Two pairs of tiny status lamps sit in a crowded corner of a control panel, and their light has to travel 17.7 mm from a circuit board to the face of a 2 mm panel. With x and v from the lower lamp of the upright pair, the 1.9 mm panel holes are at 0, 0 and 0, 3.4 (upright pair) and at 5, −7.5 and 8.4, −7.5 (level pair). One socket fills the space right of x 4.7 above v −6.05, another the space right of x 6 below v −12.4. Panel baffles 1.3 mm thick stand between the lamps of each pair: at v 1.7 from x −2 to 1.3, and at x 6.7 from v −9.3 to −6.4, ending 1.3 mm above the board. The LEDs are about 1 mm high, and 4,000 sets a year are wanted.

The sockets leave an L-shaped space, so the guide is an L: an upright leg 5.1 mm wide beside the upper socket, and a level leg 5.4 mm high in the 6.35 mm between the two sockets. One frosted polycarbonate moulding then serves all four lamps.

The pins are 1.5 mm at the face, with 0.2 mm of play a side, and stop 1.3 mm above the board to clear the LEDs. Within a pair they are only 3.4 mm apart, so a 1.3 mm baffle just fits between them. The 1.8 mm web has a 1.5 mm slot for each baffle, open at the edge, and about 2.4 mm of web remains beside it to join the two pins.

Two 2.2 mm posts, one on each leg, reach from panel to board and trap the guide without a fastener.

CAD program (FreeCAD, mm):

```python
"""Status light guide.

The lower lamp of the upright pair, the brief's datum, is at x 129, v 9.1 here.
The panel's face is at z = 0, and the board lies toward -z.
"""

import FreeCAD as App
import Part
from FreeCAD import Vector
from math import radians, tan

WALL, DRAFT, PIN_DRAFT, RIB = 2, 1, 0.5, 1.3
PLAY = 0.2  # added to a baffle's length and thickness for its slot, so 0.1 a side
PCB_Z = -17.7  # face of the circuit board
(LOAD_X, LOAD_V), (NET_X, NET_V), STATUS_PITCH = (129, 10.8), (135.7, 1.6), 3.4  # two pairs of status lamps
STATUS_DOTS = {1.5: [(LOAD_X, LOAD_V + s * STATUS_PITCH / 2) for s in (1, -1)] + [(NET_X + s * STATUS_PITCH / 2, NET_V) for s in (-1, 1)]}
FOOT_Z, WEB_Z, WEB_T, POST_D = PCB_Z + 1.3, PCB_Z + 3.3, 1.8, 2.2
STATUS_BAFFLES = [(127, LOAD_V, 130.3, LOAD_V), (NET_X, -0.2, NET_X, 2.7)]
STATUS_WEB, STATUS_POSTS = [(127.8, -2.7, 132.9, 13.8), (127.8, -2.7, 143, 2.7)], [(130.5, 5.5), (141, 0)]


def drafted(d, h, draft, base):
    return Part.makeCone(d / 2, d / 2 - h * tan(radians(draft)), h, base)


root = WEB_Z + WEB_T
pins = [(d, places, 0, FOOT_Z) for d, places in STATUS_DOTS.items()] + [(POST_D, STATUS_POSTS, -WALL, PCB_Z)]

bars = [Part.makeBox(x1 - x0, v1 - v0, WEB_T, Vector(x0, v0, WEB_Z)) for x0, v0, x1, v1 in STATUS_WEB]
guide = bars[0].fuse(bars[1]).removeSplitter()
guide = guide.makeFillet(1, [e for e in guide.Edges if e.BoundBox.ZLength > WEB_T / 2])

for x0, v0, x1, v1 in STATUS_BAFFLES:
    width = (abs(x1 - x0) or RIB) + PLAY
    depth = (abs(v1 - v0) or RIB) + PLAY
    corner = Vector((x0 + x1 - width) / 2, (v0 + v1 - depth) / 2, WEB_Z)
    guide = guide.cut(Part.makeBox(width, depth, WEB_T, corner))

cones = []
for d, places, tip, foot in pins:
    for x, v in places:
        cones.append(drafted(d, WEB_Z - foot, -DRAFT, Vector(x, v, foot)))
        cones.append(Part.makeCone(d / 2 + (tip - root) * tan(radians(PIN_DRAFT)), d / 2, tip - root, Vector(x, v, root)))

result = guide.multiFuse(cones).removeSplitter()
Part.show(result)
```
